- Body of a robot wrist joint. It holds gear and motor on one axis and carries the neighbouring link on a second axis, square to it.
- Datum: where the axes cross. z runs toward the lid, x toward the link.
- Gear unit: 70 mm across, z −44 to −15.5. A 3 mm motor flange follows. Eight M3 screws at radius 32 come up through both; a 3 mm dowel sits at 180°.
- Output: the next link turns below z −44. A PTFE ring, pressed into the body's mouth with a 0.8 mm rim under it, leaves a gap of 0.2 mm.
- Motor: 54 mm across. Its leads leave its side at 35°, z 2, and are in place when the body is lowered over it.
- Link: 66.9 mm spigot, entering 9 mm from x 50.65, with eight radial M3 screws and, on the side away from the lid, a dowel standing out 2 mm. Its 17 mm wire boss reaches in to x 38.5. A rubber band 8.5 mm wide is stretched over screws and dowel.
- Lid: seam crosses the axis at z 31 and rises 14° toward the link. Three M2.5 screws at radius 32.4, at 60°, 180° and 300°.
- Torque: 28 N m peak, 33 N m when the brake slips.
- 300 a year; wiped with disinfectant.

Two hollow barrels meeting at a right angle would waste most of a milled block. With 300 a year, the body is sand cast in A356 round one core, then machined where other parts fit and powder coated.

The barrel is 76 mm across with a 3.2 mm cast wall. The gear's seat is bored to 70.06 mm, up to a 6 mm web that takes the eight M3 threads right through. The web's eye is 57 mm wide, with a notch at 35° for the motor's leads.

The stub is 73 mm across, bored 67 mm for the link's spigot. Its eight holes are countersunk, and a slot lets the dowel slide in. The lid's rim follows the seam: it stands clear above the stub and drops on the other side, where the inside is easier to reach.

The wire boss would stand only 0.5 mm from the barrel's cast face. A flat milled 2 mm into the barrel makes that 2.5 mm.

CAD program (build123d, mm):

```python
"""Small housing."""

import math
from collections import namedtuple
from dataclasses import dataclass
from functools import cache
from build123d import *

WRIST_STEP = 94.65


@dataclass(frozen=True)
class JointSize:
    """One size of self-contained joint. Z is its axis, toward the lid."""

    name: str
    radius: float  # barrel
    wall: float
    blend: float  # between barrel and stub
    out: float  # output face
    pitch: float  # from one housing's stub axis to the next one's barrel axis
    stub_r: float
    socket_r: float
    socket_depth: float
    throat_r: float  # cored opening behind the socket
    rim: float  # height of the slanted rim on the axis
    lid_top: float
    lid_edge: float
    lid_screw: float
    lid_screw_r: float
    boss_r: float
    screw: float  # gear, hub and socket screws
    gear_screws: int
    gear_screw_r: float
    gear_screw_length: float
    hub_screw_r: float
    hub_screw_length: float
    socket_screws: int
    socket_screw_length: float
    gear_r: float
    gear_length: float
    gear_ring: float  # width of the crossed roller bearing's outer ring
    spline_r: float  # outside of the circular spline
    pilot_r: float  # bore of the circular spline
    cam_width: float  # wave generator
    relief: float  # behind the flexspline's diaphragm, which must be free to flex
    can_flange: float
    web: float
    web_r: float
    stator_r: float
    stack: float
    winding: float  # how far the end windings stand out
    gap_r: float
    rotor_r: float
    can_r: float
    shaft_r: float
    shaft_bore_r: float
    bearing: str
    bearing_r: float
    bearing_width: float
    key: float  # square, in inch sizes
    tube_r: float
    tube_bore_r: float
    tube_seat_r: float  # the inner tube's turned ends
    seal: tuple  # the motor shaft's seal: bore, outside diameter, width
    lead_angle: float  # where the motor's leads leave its can
    friction_d: float  # the brake's two friction washers
    brake_spring: tuple  # its wave spring: outside diameter, strip, newtons as fitted
    preload: tuple  # the front bearing's wave washer: bore, outside diameter, strip, newtons
    clip: tuple  # DIN 471: thickness, width, height of the lugs, gap
    groove_r: float
    pin_r: float  # brake pin from the axis
    post_r: float  # board spacers from the axis
    board_r: float

    stub_end = property(lambda s: s.pitch + s.out)
    skirt = property(lambda s: s.out + SEAM_GAP)
    seat = property(lambda s: s.out + s.gear_length)
    web_low = property(lambda s: s.seat + s.can_flange)
    carrier_low = property(lambda s: s.seat + s.relief)
    stack_low = property(lambda s: s.carrier_low + 2 + s.winding)
    stack_top = property(lambda s: s.stack_low + s.stack)
    lead_z = property(lambda s: s.stack_top + s.winding / 2 + 0.7)
    rear_bearing = property(lambda s: s.stack_top + s.winding + 1.5)
    front_bearing = property(lambda s: s.out + HUB_PILOT - s.bearing_width)
    can_top = property(lambda s: s.rear_bearing + s.bearing_width + 1.5)
    cam_top = property(lambda s: s.out + HUB_PILOT + 1.5 + s.cam_width)
    race_r = property(lambda s: s.shaft_r + 0.32 * (s.bearing_r - s.shaft_r))
    lip_r = property(lambda s: s.bearing_r - 0.32 * (s.bearing_r - s.shaft_r))
    hub_foot = property(lambda s: s.radius + 0.5 - s.pitch)  # end of the boss that holds the inner tube
    boss_flat_r = property(lambda s: round(s.tube_r + 5.5))  # milled on the barrel, where the next joint's boss stands before it
    carrier_r = property(lambda s: s.stator_r + 0.8)
    relief_r = property(lambda s: s.spline_r + 1.5)  # 1 onto the flexspline's thick rim
    rim_seal_r = property(lambda s: s.spline_r + 3.5)
    encoder_low = property(lambda s: s.can_top + FLEX_Z + FLEX_THICK)
    board_top = property(lambda s: s.can_top + LONG_SPACER + BOARD_THICK)


SMALL = JointSize(
    "Small", radius=38, wall=3.2, blend=3, out=-44, pitch=WRIST_STEP, stub_r=36.5, socket_r=33.5, socket_depth=9, throat_r=30.5,
    rim=31, lid_top=54, lid_edge=7, lid_screw=2.5, lid_screw_r=32.4, boss_r=3.8,
    screw=3, gear_screws=8, gear_screw_r=32, gear_screw_length=25, hub_screw_r=22, hub_screw_length=10, socket_screws=8, socket_screw_length=8,
    gear_r=35, gear_length=28.5, gear_ring=17, spline_r=25, pilot_r=18.5, cam_width=8, relief=0.8, can_flange=3, web=6, web_r=28.5,
    stator_r=25, stack=8, winding=4, gap_r=17.5, rotor_r=13, can_r=27, shaft_r=8.5, shaft_bore_r=6.25,
    bearing="6803", bearing_r=13, bearing_width=5, key=25.4 * 3 / 32, tube_r=11.112 / 2, tube_bore_r=4.3, tube_seat_r=5.4, seal=(20, 28, 4), lead_angle=35,
    friction_d=26, brake_spring=(24, 0.3, 60), preload=(21.4, 25.6, 0.3, 40), clip=(1, 2.3, 3.8, 3.3), groove_r=8.1, pin_r=19.5, post_r=24.3, board_r=27.4)
SEAM_GAP = 1  # the slide ring narrows it to 0.2: a gap seal against dust, which doesn't rub
HUB_PILOT = 2.5
FIT = 0.03  # on the radius, added to the gear's bore
BOSS_FLAT = 2  # under the barrel's cast face; it leaves the boss 2.5
PIN_D = 3
PIN_ANGLE = 180
PIN_SLOT = (25.4 / 8, 5)
SUNK = 0.3  # countersunk heads under a round face
RIM_SLANT = 14
LID_ANGLES = (60, 180, 300)
BOSS_HANG = 14
LEAD_NOTCH = (6, 4.3)  # in the housing's web: its width, and how far it goes beyond the eye
LONG_SPACER, BOARD_THICK, SHORT_SPACER, FLEX_THICK = 23, 1.6, 6, 0.46
FLEX_Z = LONG_SPACER + BOARD_THICK + SHORT_SPACER
METRIC = {2: (0.4, 2.4, 1.5, 3.8), 2.5: (0.45, 2.9, 2, 4.5), 3: (0.5, 3.4, 2.5, 5.5), 4: (0.7, 4.5, 3, 7), 5: (0.8, 5.5, 4, 8.5),
          6: (1, 6.6, 5, 10), 8: (1.25, 9, 6, 13), 10: (1.5, 11, 8, 16), 12: (1.75, 13, 10, 18)}
UP, DOWN = (0, 0, 1), (0, 0, -1)


def tan(angle):
    return math.tan(math.radians(angle))


def polar(r, angle, z=0):
    return (r * math.cos(math.radians(angle)), r * math.sin(math.radians(angle)), z)


def around(count, first=None):
    """Even angles round a circle, half a step off the X axis."""
    return [(180 / count if first is None else first) + k * 360 / count for k in range(count)]


def rod(r, low, high, plane=Plane.XY):
    return Solid.make_cylinder(r, high - low, plane.offset(low))


def block(x, y, z):
    return Solid.make_box(x[1] - x[0], y[1] - y[0], z[1] - z[0], Plane((x[0], y[0], z[0])))


def outline(corners):
    """A face from corners (x, y) or (x, y, radius)."""
    points, ends, edges = [Vector(*c[:2]) for c in corners], [], []
    for k, corner in enumerate(corners):
        p, r = points[k], corner[2] if len(corner) > 2 else 0
        a, b = (points[k - 1] - p).normalized(), (points[(k + 1) % len(points)] - p).normalized()
        half = math.radians(a.get_angle(b)) / 2
        ends.append((p + a * (r / math.tan(half)), p + (a + b).normalized() * (r / math.sin(half) - r), p + b * (r / math.tan(half))) if r else (p, p, p))
    for k, (start, middle, end) in enumerate(ends):
        if (end - start).length > 1e-6:
            edges.append(Edge.make_three_point_arc(start, middle, end))
        if (ends[(k + 1) % len(ends)][0] - end).length > 1e-6:
            edges.append(Edge.make_line(end, ends[(k + 1) % len(ends)][0]))
    face = Face(Wire(edges))
    return face if face.normal_at().Z > 0 else -face


def rounded(x, y, r):
    return outline([(x[0], y[0], r), (x[1], y[0], r), (x[1], y[1], r), (x[0], y[1], r)])


Bore = namedtuple("Bore", "at along d depth tap through seat sink")  # tap: the thread's pitch, or 0


def plain(at, along, d, depth, through=True, seat=None, sink=0):
    """A drilled hole; seat: diameter and depth of a counterbore; sink: diameter of a countersink."""
    return Bore(tuple(at), tuple(along), d, depth, 0, through, seat, sink)


def clear(at, along, m, depth, seat=0, sunk=None):
    """Clearance for a screw, with a counterbore so deep, or a countersink for a head that lies so far under the face."""
    return plain(at, along, METRIC[m][1], depth, seat=(METRIC[m][3] + 1, seat) if seat else None, sink=0 if sunk is None else 2.24 * m + 2 * sunk)


def tapped(at, along, m, depth, through=False, fine=None):
    """A thread; fine: its pitch, if that isn't the coarse one."""
    return Bore(tuple(at), tuple(along), m, depth, fine or METRIC[m][0], through, None, 0)


def inward(angle):
    return polar(-1, angle)


def drilled_depth(hole):
    """How deep the drill's full diameter goes: two pitches past a blind thread."""
    return hole.depth + (0 if hole.through else 2 * hole.tap)


def drill(holes):
    """Cuts these holes in the piece that is being built."""
    cutters = []
    for hole in holes:
        r, top, bottom = hole.d / 2, -0.2, hole.depth + 0.2 * hole.through
        mouth = [(hole.seat[0] / 2, top), (hole.seat[0] / 2, hole.seat[1]), (r, hole.seat[1])] if hole.seat else [(hole.sink / 2 - top, top), (r, hole.sink / 2 - r)] if hole.sink else [(r, top)]
        core = r - hole.tap / 2
        point = [(0, bottom)] if hole.through else [(core, bottom), (core, drilled_depth(hole))] * bool(hole.tap) + [(0, drilled_depth(hole) + 0.6 * core)]
        cutters.append(Plane(hole.at, z_dir=hole.along).location * Solid.revolve(Plane.XZ * outline([(0, top), *mouth, (r, bottom), *point]), 360, Axis.Z))
    add(cutters, mode=Mode.SUBTRACT)


def rim_plane(s, lift=0):
    return Plane(Pos(0, 0, s.rim) * Rot(0, -RIM_SLANT, 0)).offset(lift)


def rim_height(s, angle):
    return s.rim + polar(s.lid_screw_r, angle)[0] * tan(RIM_SLANT)


def stub_face(s):
    """The socket in a housing's stub: Z points out of it."""
    return Plane((s.stub_end, 0, 0), x_dir=UP, z_dir=(1, 0, 0)).location


def socket_holes(s, face):
    """Countersunk holes round a socket whose mouth lies at face."""
    planes = [Plane(face * Pos(polar(s.stub_r, a, -s.socket_depth / 2)) * Plane(origin=(0, 0, 0), z_dir=inward(a)).location) for a in around(s.socket_screws)]
    return [clear(p.origin, p.z_dir, s.screw, s.stub_r - s.socket_r + 0.2, sunk=SUNK) for p in planes]


def pin_slot(s, face):
    """The dowel slides into it; the band hides both."""
    wide, deep = PIN_SLOT
    return face * Rot(0, 0, PIN_ANGLE) * block((s.socket_r - 1, s.stub_r + 1), (-wide / 2, wide / 2), (-deep, 0.2))


def socket(s, face):
    bore = Solid.revolve(Plane.XZ * outline([(0, -s.socket_depth), (s.socket_r, -s.socket_depth), (s.socket_r, -0.3), (s.socket_r + 0.5, 0.2), (0, 0.2)]), 360, Axis.Z)
    return [face * bore, pin_slot(s, face)]


@cache
def tee(s):
    """Barrel and stub with their blend, both overlong."""
    with BuildPart() as body:
        Cylinder(s.radius, 4 * s.radius, rotation=(0, 0, 180))
        add(rod(s.stub_r, 0, 2 * s.radius, Plane.YZ))
        fillet([e for e in body.edges() if e.geom_type not in (GeomType.CIRCLE, GeomType.LINE)], s.blend)
    return body.part


@cache
def housing_core(s):
    """What the core leaves hollow: the gear's room with stock, the web's eye with a notch that passes the motor's leads, the motor's room with three bosses, the throat of the stub."""
    web_top, far, (notch_wide, notch_deep) = s.web_low + s.web, 2 * s.radius, LEAD_NOTCH
    with BuildPart() as core:
        add(rod(s.throat_r, 0, far, Plane.YZ))
        add(rod(s.radius, -far, web_top), mode=Mode.SUBTRACT)
        revolve(Plane.XZ * outline([(0, -far), (s.gear_r - 2, -far), (s.gear_r - 2, s.web_low - 2, 2), (s.web_r, s.web_low - 2), (s.web_r, web_top), (s.radius - s.wall, web_top, 2), (s.radius - s.wall, far), (0, far)]), Axis.Z)
        extrude(Rot(0, 0, s.lead_angle) * Pos(0, 0, s.web_low - 5) * rounded((s.web_r - notch_wide, s.web_r + notch_deep), (-notch_wide / 2, notch_wide / 2), 2.5), s.web + 8)
        for angle in LID_ANGLES:
            boss = rounded((s.lid_screw_r - s.boss_r, s.radius + s.boss_r), (-s.boss_r, s.boss_r), s.boss_r)
            extrude(Rot(0, 0, angle) * Pos(0, 0, rim_height(s, angle) - BOSS_HANG) * boss, far, mode=Mode.SUBTRACT)
    return core.part


def web_pin_hole(s):
    return plain(polar(s.gear_screw_r, PIN_ANGLE, s.web_low), UP, PIN_D, s.web)


def housing_holes(s):
    gear = [tapped(polar(s.gear_screw_r, a, s.web_low), UP, s.screw, s.web, True) for a in around(s.gear_screws)]
    lid = [tapped(polar(s.lid_screw_r, a, rim_height(s, a) + 0.5), DOWN, s.lid_screw, 8) for a in LID_ANGLES]
    return gear + [web_pin_hole(s)] + lid + socket_holes(s, stub_face(s))


s = SMALL

with BuildPart() as body:
    add(tee(s))
    split(bisect_by=Plane.XY.offset(s.skirt), keep=Keep.TOP)
    split(bisect_by=Plane.YZ.offset(s.stub_end), keep=Keep.BOTTOM)
    split(bisect_by=rim_plane(s), keep=Keep.BOTTOM)
    add(housing_core(s), mode=Mode.SUBTRACT)
    bore_r = s.gear_r + FIT
    revolve(Plane.XZ * outline([(0, s.skirt - 0.2), (bore_r + 0.5, s.skirt - 0.2), (bore_r, s.skirt + 0.3), (bore_r, s.web_low), (0, s.web_low)]), Axis.Z, mode=Mode.SUBTRACT)
    add(socket(s, stub_face(s)), mode=Mode.SUBTRACT)
    add(rod(s.boss_flat_r, s.radius - BOSS_FLAT, s.stub_end, Plane.YZ), mode=Mode.SUBTRACT)
    drill(housing_holes(s))

result = body.part
```
